A drone's boom hangs under the wing on two M5 screws that come down from above, and each screw needs something to pull on that also places the boom. It goes through a nylon pylon 9.5 mm thick, in an 8.3 mm hole, and on into the wing. There the rear one meets a reamed 8 mm hole and the front one a slot 8.3 mm wide; both end 10 mm above the wing's underside and begin 0.8 mm above it, as the skin has a wider opening there. Electrical contacts beside them meet over the last 6 mm of travel and must not do the aligning. The screws reach 12.5 to 14 mm below the upper end. Below these 9.5 mm the pylon has a hexagonal recess 12.3 mm across flats and 3 mm deep. The pull in flight is 115 N, and crews undo the joint often. Four per aircraft, 600 a year.

This is a locating pin and a nut in one. Aluminium 7075-T6 is light and gives a strong thread for repeated use. It is turned on the end of a hexagon bar and parted off, so the head needs no milling.

The shank is 7.95 mm in diameter, which leaves 0.05 mm in the reamed hole. It is 19 mm long: 9.5 mm in the pylon and 9.5 mm in the wing, 0.5 mm short of the hole's end. The tip tapers over 1.5 mm. With the skin's 0.8 mm taken off too, full diameter is engaged about 7.2 mm before the parts close, ahead of the contacts' 6 mm.

The head is 12 mm across flats and 2.5 mm thick. It bears against the pylon from below, and its flats keep it from turning as the screw is tightened. The 5 mm hole runs right through and is tapped M5, so either screw has at least 12.5 mm of thread.

The part in OpenSCAD (millimetres):

```openscad
// Boom dowel. Goes into the pylon from below, and is bonded there in a jig. It enters the wing before
// the contacts meet, and the boom screw draws its head against the pylon

$fn = 96;
eps = 0.01;

RUNNING = 0.05;  // of a pin in a reamed hole
DOWEL_D = 8;
DOWEL_LENGTH = 19;
DOWEL_HEAD = [12, 2.5];  // across flats, height
BORE_D = 5;

DOWEL_SHANK = [
    [DOWEL_D - RUNNING - 1.4, 0],
    [DOWEL_D - RUNNING, -1.5],
    [DOWEL_D - RUNNING, -DOWEL_LENGTH]
];

module hexagon(flats, length) {
    cylinder(d = flats / cos(30), h = length, $fn = 6);
}

// Revolves a profile of (diameter, z) about z.
module turned(profile) {
    rotate_extrude()
        polygon([for (p = profile) [p[0] / 2, p[1]]]);
}

module dowel() {
    difference() {
        union() {
            turned(concat([[0, 0]], DOWEL_SHANK, [[0, -DOWEL_LENGTH]]));
            translate([0, 0, -DOWEL_LENGTH - DOWEL_HEAD[1]])
                hexagon(DOWEL_HEAD[0], DOWEL_HEAD[1]);
        }
        translate([0, 0, -DOWEL_LENGTH - DOWEL_HEAD[1] - eps])
            cylinder(d = BORE_D, h = DOWEL_LENGTH + DOWEL_HEAD[1] + 2 * eps);
    }
}

dowel();
```
